A 3 W video transmitter on a small drone gives off about 10 W of heat in flight. Design what carries that heat into the air.

Datum: the centre of the transmitter board's top face. The board is 25 x 25 mm and 1 mm thick, and the deck lies 3 mm below the datum. The hot shield is 12 x 20 mm (x by y) and 1.1 mm high, with a 0.5 mm soft thermal pad on it. An upright socket, 2.9 x 7 mm, stands at x = -10.2. An antenna socket, 3 mm across and 5.5 mm high, stands at x = 10.

M2 screws pass through board and deck on a 20 mm square. The board has M1.6 threads at (±9.5, ±5.8). A 15 x 15 mm fan goes on top, and its two thin wires run down one side and under the board. 2,000 a year.

Fins with one constant section suit an extrusion. I saw 28 mm lengths of 6063 aluminium, mill the rest and anodise them.

The base is 25 x 28 mm and 2.5 mm thick. In its underside a 14 x 23 mm pocket, 1.5 mm deep, takes shield and pad. These stand 1.6 mm high, so the pad is squeezed by 0.1 mm. At 6 W/m K it costs about 3 K at 10 W.

Seven fins, 1.1 mm thick and 3 mm high, stand at 2.4 mm pitch. Together they are 15.5 mm wide: enough to carry the fan, and narrow enough to leave both rows of screw heads on bare base. Their sides give at most 7 x 2 x 3 x 28 = 1,176 mm², so full power depends on moving air and has to be tested.

A notch clears the upright socket and a 3.4 mm hole the antenna socket. Two skirts hang beside the board, each with a slot, so the fan's wires can pass on either side.

The part in build123d (millimetres):

```python
"""Heatsink."""

from build123d import *

M1_6_HOLE = 1.8
M2_HOLE = 2.2
VTX_PITCH = 20
SINK_L, SINK_W, SINK_BASE, SINK_H, SINK_CORNER = 25, 28, 2.5, 5.5, 3
SINK_POCKET, SINK_POCKET_R, SINK_NOTCH = (14, 23, 1.5), 2, (4.2, 7.8)  # room for the shield and the socket
SKIRT_L, SKIRT_T, SKIRT_H, SKIRT_SLOT = 16, 1.2, 2.5, (3, 1.7)
SINK_SCREW = (9.5, 5.8)
FINS, FIN_T, FIN_PITCH, FIN_BEVEL = 7, 1.1, 2.4, 1.5
MMCX_AT = (10, 0)
MMCX_HOLE = 3.4
CORNERS = [(1, 1), (-1, 1), (1, -1), (-1, -1)]  # signs of x and y
ON_BASE = (Align.CENTER, Align.CENTER, Align.MIN)


def four(x, y):
    return [(sx * x, sy * y) for sx, sy in CORNERS]


def sink_section():
    half = [(SKIRT_L / 2, -SKIRT_H), (SKIRT_L / 2, 0), (SINK_L / 2, 0), (SINK_L / 2, SINK_BASE)]
    fins = []
    for k in range(FINS):
        x = ((FINS - 1) / 2 - k) * FIN_PITCH
        fins += [(x + FIN_T / 2, SINK_BASE), (x + FIN_T / 2, SINK_H), (x - FIN_T / 2, SINK_H), (x - FIN_T / 2, SINK_BASE)]
    return half + fins + [(-x, z) for x, z in reversed(half)]


def sink_notch():
    with BuildSketch(mode=Mode.PRIVATE) as notch:
        with Locations((-SINK_L / 2, 0)):
            RectangleRounded(2 * SINK_NOTCH[0], SINK_NOTCH[1], 1.2)
    return notch.face()


with BuildPart() as sink:
    with BuildSketch(Plane.XZ):
        Polygon(*sink_section(), align=None)
    extrude(amount=SINK_W / 2, both=True)
    chamfer(sink.edges().filter_by(Axis.X).group_by(Axis.Z)[-1], FIN_BEVEL)
    with BuildSketch():
        RectangleRounded(SINK_L, SINK_W, SINK_CORNER)
        add(sink_notch(), mode=Mode.SUBTRACT)
    extrude(amount=SINK_H, both=True, mode=Mode.INTERSECT)
    with Locations((0, 0, -SKIRT_H)):  # the board lies between two skirts, each with a slot
        Box(SINK_L, SINK_W - 2 * SKIRT_T, SKIRT_H, align=ON_BASE, mode=Mode.SUBTRACT)
        Box(SKIRT_SLOT[0], SINK_W, SKIRT_SLOT[1], align=ON_BASE, mode=Mode.SUBTRACT)
    with BuildSketch():
        RectangleRounded(*SINK_POCKET[:2], SINK_POCKET_R)
    extrude(amount=SINK_POCKET[2], mode=Mode.SUBTRACT)
    with GridLocations(VTX_PITCH, VTX_PITCH, 2, 2):
        Hole(M2_HOLE / 2)
    with Locations(*four(*SINK_SCREW)):
        Hole(M1_6_HOLE / 2)
    with Locations(MMCX_AT):
        Hole(MMCX_HOLE / 2)

result = sink.part
```
